- Holds the motor, rear rotor bearing and brake of a robot's elbow in line with its reducer. Heights count from the back of the reducer's flange.
- Reducer: flange Ø170 with twelve M6 screws on Ø158; body Ø140, 40 mm deep.
- Housing: bulkhead with a Ø146 bore, its face at 4 mm. The finished unit slides in through that bore.
- Stator: Ø115, from 51 to 76 mm, bonded; its end turns reach 82.5 mm and leave a bare rim of 2.8 mm.
- Bearing: outside Ø85, from 85 to 92 mm, sealed on both sides and greased for life, with a wave spring 1.5 mm high behind it.
- Brake: Ø112, at 94.5 mm, four M4 screws on Ø102, 5.5 N m. Bearing grease must not reach it.
- Rotor shaft: Ø69 at the brake.
- Four leads up to Ø4, with lugs 8.5 mm wide, leave at 128° from the arm's branch.
- A heat conductor hollowed to Ø121 bears on the side at 180°, from 74 to 96 mm.
- 400 a year.

Reducer, stator, bearing and brake must share one axis, so I turn their seats in one 6061-T6 case, which also conducts the motor's heat.

A 4 mm flange is clamped between reducer and bulkhead by the reducer's own screws. Behind it the Ø145.92 pilot fits the housing with 0.08 mm play. The case then narrows to Ø121, leaving 3 mm round the stator and a face for the heat conductor.

The stator stops on a ledge that touches only its bare rim. The bearing's seat is 8.5 mm deep, for bearing and spring. Above it a 1 mm lip of Ø70 comes within about 0.5 mm of the shaft. That gap is open, so it is the bearing's seals that keep grease from the brake; the lip only holds back what little passes them.

The leads need 4 × 4.5 = 18 mm side by side, so I mill a slot 22 mm wide. It starts 46 mm from the axis, which leaves 3.5 mm of wall round the bearing.

CAD program (CadQuery, mm):

```python
"""Elbow motor case."""

import cadquery as cq

play = 0.08  # of a spigot or a motor case in its bore, taken off the shaft
# Hollow strain wave unit 40
gear_flange = (170, 14)
gear_circle = 158
gear_screws = 12
gear_clearance = 6.6
gear_body = (140, 40)  # diameter, depth behind the flange
gear_input = (64, 8)  # diameter, length behind the body
# Frameless motor
stator = (115, 87, 25)  # outside, bore, stack
winding = (6.5, 2.8)  # height of the end turns, bare rim round them
# Motor case, rotor shaft and its rear bearing
case_pilot = 146
case_diameter = 121
case_flange = 4
lead_slot = (22, 46)  # width and inner radius: it passes the motor's lugs or plug, and the leads lie in it
bearing = (70, 85, 7)
brake_seat = (69, 67)  # diameter, across the flats
# Brake
brake = (112, 20)
brake_circle = 102
brake_screw = (4, 30)

FIT = 0.04  # play of a pilot or a bonded seat, on the diameter
BRAKE_PILOT = 1.5
SPRING_ROOM, SPRING_LIP = 1.5, 2.5  # behind the rotor's bearing
LIP_GAP = 0.5  # between that lip and the rotor shaft: it helps the bearing's seals to keep grease from the brake and lining dust from the bearing
SLOT_CORNER = 3  # of the motor case's slot
MOTOR_LEAD_AT = 128

# Heights from the reducer's flange at z = 0
input_z = gear_body[1] + gear_input[1]
stack_z = input_z + 3
stack_end = stack_z + stator[2]
bearing_z = stack_end + winding[0] + 2.5
case_z = bearing_z + bearing[2] + SPRING_ROOM + SPRING_LIP
brake_z = case_z - BRAKE_PILOT
lip_z = case_z - SPRING_LIP
depth = gear_body[1] + 1

# Radii of the seats for reducer, stator, bearing and brake
flange = gear_flange[0] / 2
pilot = (case_pilot - play) / 2
outside = case_diameter / 2
body = (gear_body[0] + FIT) / 2
stator_seat = (stator[0] + FIT) / 2
ledge = stator_seat - winding[1] + 1
seat = (bearing[1] + FIT) / 2
brake_pilot = (brake[0] + FIT) / 2
lip = brake_seat[0] / 2 + LIP_GAP

# Half section (radius, z), with its chamfers
case = (
    cq.Workplane("XZ")
    .polyline([
        (body, 0.4), (body + 0.4, 0),
        (flange - 0.5, 0), (flange, 0.5),
        (flange, case_flange - 0.3), (flange - 0.3, case_flange),
        (pilot, case_flange), (pilot, depth + 4), (outside, depth + 7),
        (outside, case_z - 0.5), (outside - 0.5, case_z),
        (brake_pilot + 0.3, case_z), (brake_pilot, case_z - 0.3),
        (brake_pilot, brake_z), (lip, brake_z), (lip, lip_z), (seat, lip_z),
        (seat, bearing_z + 0.5), (seat + 0.5, bearing_z),
        (ledge, bearing_z), (ledge, stack_end), (stator_seat, stack_end),
        (stator_seat, depth + 0.5), (stator_seat + 0.5, depth),
        (body, depth),
    ])
    .close()
    .revolve(360, (0, 0, 0), (0, 1, 0))
)

gear_holes = (
    cq.Workplane("XY")
    .polarArray(gear_circle / 2, 0, 360, gear_screws)
    .circle(gear_clearance / 2)
    .extrude(case_flange)
)

brake_holes = (
    cq.Workplane("XY", origin=(0, 0, bearing_z))
    .polarArray(brake_circle / 2, 0, 360, 4)
    .circle(brake_screw[0] / 2)
    .extrude(brake_z - bearing_z)
)

# The leads rise beside the brake, within the pilot's radius, so the unit passes the bulkhead with them.
slot = (
    cq.Workplane("XY")
    .box(case_diameter / 2, lead_slot[0], case_z - stack_z, centered=(False, True, False))
    .edges("|Z")
    .fillet(SLOT_CORNER)
    .translate((lead_slot[1], 0, stack_end - 1))
    .rotate((0, 0, 0), (0, 0, 1), MOTOR_LEAD_AT)
)

result = case.cut(gear_holes).cut(brake_holes).cut(slot)
```
